- A motor running at 2,500 rpm has to turn a crank at 500 rpm through a round 4 mm polyurethane belt. This part is the driving pulley.
- The driven pulley carries the belt's middle on a 180 mm diameter, 164 mm away.
- Datum: the motor's mounting face, shaft pointing down. The belt runs 12 mm below it.
- Shaft: 8 mm diameter, ending 27 mm below the datum, with a flat from 8 mm down to its end.
- Screw heads reach 4.2 mm below the datum. Beside the shaft there is 25 mm of room all round.
- Torque: 0.1 N m, continuous, in moving room air.
- Quantity: 1,500 a year.

A 5:1 reduction against 180 mm puts the belt's middle on 36 mm. At 0.1 N m the belt pulls only 0.1 / 0.018 = 5.6 N, so aluminium turned from bar is ample.

The groove is a 60° vee. The belt wedges on its flanks and stays 0.4 mm off the floor, which gives more grip than a round seat. The rim stands 2 mm above the belt's middle, making the pulley 40 mm across.

The grooved disc is 10 mm thick and its top lies 7 mm below the motor face, clear of the screw heads. The hub, 20 mm in diameter, extends 10 mm downwards and ends level with the shaft. An M4 set screw in it bears on the shaft's flat. Groove and 8 mm bore are cut in one chucking so that the belt runs true.

CAD program (build123d, mm):

```python
"""Motor pulley. The origin lies on the shaft's axis at the belt's middle, 12 below the motor's mounting face; z points up to the motor."""

import math
from build123d import *

CUT = Mode.SUBTRACT
WEB_T = 10
BELT_D = 4
SMALL_PULLEY = 36


def across(x, p, facing=1):
    """A place at a side-view point, with z along +x or -x."""
    p = Vector(p)
    return Plane((x, p.X, p.Y), (0, facing, 0), (facing, 0, 0)).location


def outline(points, mode=Mode.ADD):
    add(Face(Wire.make_polygon([Vector(p) for p in points])), mode=mode)


def rod(d, z0, z1, mode=Mode.ADD):
    with Locations((0, 0, (z0 + z1) / 2)):
        Cylinder(d / 2, abs(z1 - z0), mode=mode)


def holes(places, d, depth=4):
    with Locations(*places):
        rod(d, -depth, depth, CUT)


def belt_groove(d):
    """Half section of the 60 degree vee in which the belt's middle runs on diameter d; the rim stands 2 over it."""
    rim, floor = ((BELT_D + h) * math.tan(math.radians(30)) for h in (2, -2.4))
    return [(d / 2 + 2, -rim), (d / 2 - 2.4, -floor), (d / 2 - 2.4, floor), (d / 2 + 2, rim)]


r, z = SMALL_PULLEY / 2 + 2, WEB_T / 2
with BuildPart() as pulley:
    with BuildSketch(Plane.XZ):
        outline([(4, -3 * z), (10, -3 * z), (10, -z), (r, -z), *belt_groove(SMALL_PULLEY), (r, z), (4, z)])
    revolve()
    holes([across(7, (0, -2 * z))], 4)

result = pulley.part
```
